This is the core of a robot's drive wheel, seen from the side by everyone near it. A soft tyre is moulded onto it, and it is screwed to a boss on the axle.

Measure from the boss's end face, plus outward, mm.
- Boss: 31.95 diameter, reaching 17 back from its face, with three M4 threads on a 22 circle.
- Tyre: 80 outside diameter, 25 wide, centred at −0.5. It must not creep or peel.
- A fixed guard plate stands at −18.5.
- Wheel screws go in from outside, and their heads stay inside the wheel's width.
- Load 110 N; torque 2.7 Nm peak in both directions.
- The wheel must run true without adjustment, and come off with a hex key.
- Two per robot, 8,000 a year.

A round part that must run true and look clean is best turned; 6061 aluminium is light and stays bright.

A 32 mm recess, 2 mm deep, centres the hub on the boss. Behind it a 44 mm pocket clears the boss's body. The web between is 4 mm thick and takes three screws. At 2.7 Nm each screw joint passes 2.7 / 0.011 / 3 = 82 N, easily held by clamping. Outside, a dish sinks the screw heads below the rim.

The tyre needs more than a bond. Its seat is a 66 mm band with 52 mm shoulders either side, so the rubber wraps round the band and can't slip off sideways. Six 3 mm holes run through the band, and the rubber fills them and locks against turning. That leaves 7 mm of tyre over the band.

The part in OpenSCAD (millimetres):

```openscad
// Wheel hub. Z is the axle, plus outward; the boss's end face lies at Z = 194 (WEB_X).

$fn = 192;
eps = 0.01;

WHEEL_W = 26;
WHEEL_X = 180.5;
HUB_D = 52;
DISH_D = 46;
DISH_FLOOR_D = 34;
WHEEL_PCD = 22;
EDGE_BREAK = 0.4;
CHAMFER = 0.5;
HUB_BAND_D = 66;
SIDEWALL = 4.5;
HUB_POCKET_D = 44;
WEB_X = 194;
WEB_T = 4;
PILOT_L = 2;
TYRE_KEYS = 6;
TYRE_KEY_D = 3;
TYRE_KEY_PCD = 59;
BOSS_FLANGE_D = 32;
M4_FREE = 4.5;

WHEEL_OUT = WHEEL_X + WHEEL_W;

// Profiles as radius and height
HUB = [
    [HUB_D / 2 - CHAMFER, WHEEL_X],
    [HUB_D / 2, WHEEL_X + CHAMFER],
    [HUB_D / 2, WHEEL_X + SIDEWALL],
    [HUB_BAND_D / 2, WHEEL_X + SIDEWALL],
    [HUB_BAND_D / 2, WHEEL_OUT - SIDEWALL],
    [HUB_D / 2, WHEEL_OUT - SIDEWALL],
    [HUB_D / 2, WHEEL_OUT - CHAMFER],
    [HUB_D / 2 - CHAMFER, WHEEL_OUT]
];
HUB_BACK = [
    [HUB_POCKET_D / 2 + CHAMFER, WHEEL_X - eps],
    [HUB_POCKET_D / 2 + CHAMFER, WHEEL_X],
    [HUB_POCKET_D / 2, WHEEL_X + CHAMFER],
    [HUB_POCKET_D / 2, WEB_X - PILOT_L],
    [BOSS_FLANGE_D / 2 + CHAMFER, WEB_X - PILOT_L],
    [BOSS_FLANGE_D / 2, WEB_X - PILOT_L + CHAMFER],
    [BOSS_FLANGE_D / 2, WEB_X]
];
HUB_DISH = [
    [DISH_FLOOR_D / 2, WEB_X + WEB_T],
    [DISH_D / 2 - 1, WHEEL_OUT - 4],
    [DISH_D / 2, WHEEL_OUT - EDGE_BREAK],
    [DISH_D / 2 + EDGE_BREAK, WHEEL_OUT],
    [DISH_D / 2 + EDGE_BREAK, WHEEL_OUT + eps]
];

// A round body about Z from its outside, closed to the axis.
module solid(outside) {
    rotate_extrude()
        polygon(concat(
            [[0, outside[0][1]]],
            outside,
            [[0, outside[len(outside) - 1][1]]]
        ));
}

// Through holes, evenly spaced on a pitch circle.
module holes(count, d, pcd) {
    for (k = [0 : count - 1])
        rotate([0, 0, 360 * k / count])
            translate([pcd / 2, 0, WHEEL_X - 1])
                cylinder(d = d, h = WHEEL_W + 2);
}

// The hub's outside. The tyre flows through the holes in its band, which key it
module hub_skin() {
    difference() {
        solid(HUB);
        holes(TYRE_KEYS, TYRE_KEY_D, TYRE_KEY_PCD);
    }
}

difference() {
    hub_skin();
    solid(HUB_BACK);
    solid(HUB_DISH);
    holes(3, M4_FREE, WHEEL_PCD);
}
```
